A mobile robot charges through three brass strips in its round front. This part holds and insulates them, and also carries the front distance sensor. Heights are above the shelf it stands on; distances are ahead of the robot's axis.

1. The strips are 16 mm high and 124 mm wide, curved to an inside radius of 256.7 mm. Their centres lie at −24, −1 and 22 mm. Each has an M4 stud in its middle that reaches 22 mm behind the strip and takes two nuts and a cable lug.
2. They carry 29 V and 10 A, and a dock presses each with 10 N.
3. The sensor has an M18 thread and a shoulder that seats at 247 mm, at a height of 59 mm.
4. The shelf is 3 mm thick and ends at 240 mm. A notch in the middle of its front edge, 56 mm wide and 28 mm deep, leaves room for the middle stud and its nuts. It has M4 threads at 222 mm, 42 mm to each side.
5. Damp disinfectant air; 300 a year.

One piece must insulate, follow a curve, reach below its own shelf and hold a sensor above it. At 300 a year that shape suits powder printing in PA12, which needs no mould and no supports.

The body is 124 mm wide and 68 mm high. Its front follows the strips' radius, and its flat back stands at 243 mm, 3 mm clear of the shelf. In the middle it is 13.7 mm thick, so each stud has 8.3 mm left for two 3.2 mm nuts and a lug. The strips stay 7 mm apart, with 3 mm of block beyond the outer ones. Two pockets, 6 mm deep from behind, save powder beside the studs.

Two 5 mm feet lie on the shelf, each with a 4 mm triangular rib up to the top of the block, which keeps it upright when the dock presses.

Above the body a tongue 36 mm wide and 4 mm thick brings the sensor's seat to 247 mm. Its hole is 18.5 mm.

The model, in CadQuery:

```python
"""Contact block. The insulator behind the charging strips; it also carries the front sonar. z = 0 on the shelf."""

import cadquery as cq


def pair(x, y):
    return [(x, y), (-x, y)]


CLEAR = {3: 3.4, 4: 4.5, 5: 5.5, 6: 6.6}  # ISO 273 medium
BASE_R, WALL = 260, 3
SONAR_Z = 220
SONAR_HEAD = 14
SONAR_THREAD = 18
SONAR_SEAT_R = BASE_R + 1 - SONAR_HEAD
CONTACT_ZS = (137, 160, 183)
CONTACT_H = 16
CONTACT_R = BASE_R - WALL - 0.3
PANEL_HOLE_PLAY = 0.5
PLATE_Z, PLATE_T, DECK_T = 53, 5, 3
PLATE_TOP = PLATE_Z + PLATE_T
SHELF_POST_H = 100
SHELF_Z = PLATE_TOP + SHELF_POST_H
SHELF_TOP = SHELF_Z + DECK_T
SONAR_BRACKET_W = 36
SONAR_BRACKET_H = SONAR_Z - SHELF_TOP + 16


def blocks(w, l, z0, z1, at=((0, 0),)):
    return cq.Workplane("XY", origin=(0, 0, z0)).pushPoints(at).rect(w, l).extrude(z1 - z0)


def rounds(d, z0, z1, at=((0, 0),)):
    return cq.Workplane("XY", origin=(0, 0, z0)).pushPoints(at).circle(d / 2).extrude(z1 - z0)


BLOCK_W = 124
BLOCK_BACK = 243
BLOCK_FOOT_T = 5
BLOCK_FEET = pair(42, 222)

low, high = CONTACT_ZS[0] - CONTACT_H / 2 - 3 - SHELF_TOP, CONTACT_ZS[-1] + CONTACT_H / 2 + 3 - SHELF_TOP
foot_x, foot_y = BLOCK_FEET[0]

block = (
    blocks(BLOCK_W, 20, low, high, [(0, BLOCK_BACK + 10)])
    .intersect(rounds(2 * CONTACT_R, low, high))
    .cut(blocks(36, 12, low + 3, high - 3, pair(28, BLOCK_BACK)))
    .union(blocks(SONAR_BRACKET_W, SONAR_SEAT_R - BLOCK_BACK, high, SONAR_BRACKET_H, [(0, (SONAR_SEAT_R + BLOCK_BACK) / 2)]))
    .union(blocks(22, 36, 0, BLOCK_FOOT_T, pair(foot_x + 2, foot_y + 10)))
)
for x in (foot_x + 11, -foot_x - 11):
    block = block.union(
        cq.Workplane("YZ", origin=(x, 0, 0))
        .polyline([(foot_y - 8, BLOCK_FOOT_T), (BLOCK_BACK, BLOCK_FOOT_T), (BLOCK_BACK, high)])
        .close()
        .extrude(2, both=True)
    )
block = block.cut(rounds(CLEAR[4], 0, BLOCK_FOOT_T, BLOCK_FEET))
for z, d in [(z, CLEAR[4]) for z in CONTACT_ZS] + [(SONAR_Z, SONAR_THREAD + PANEL_HOLE_PLAY)]:
    block = block.cut(cq.Workplane("XZ", origin=(0, BLOCK_BACK, z - SHELF_TOP)).circle(d / 2).extrude(-20))

result = block
```
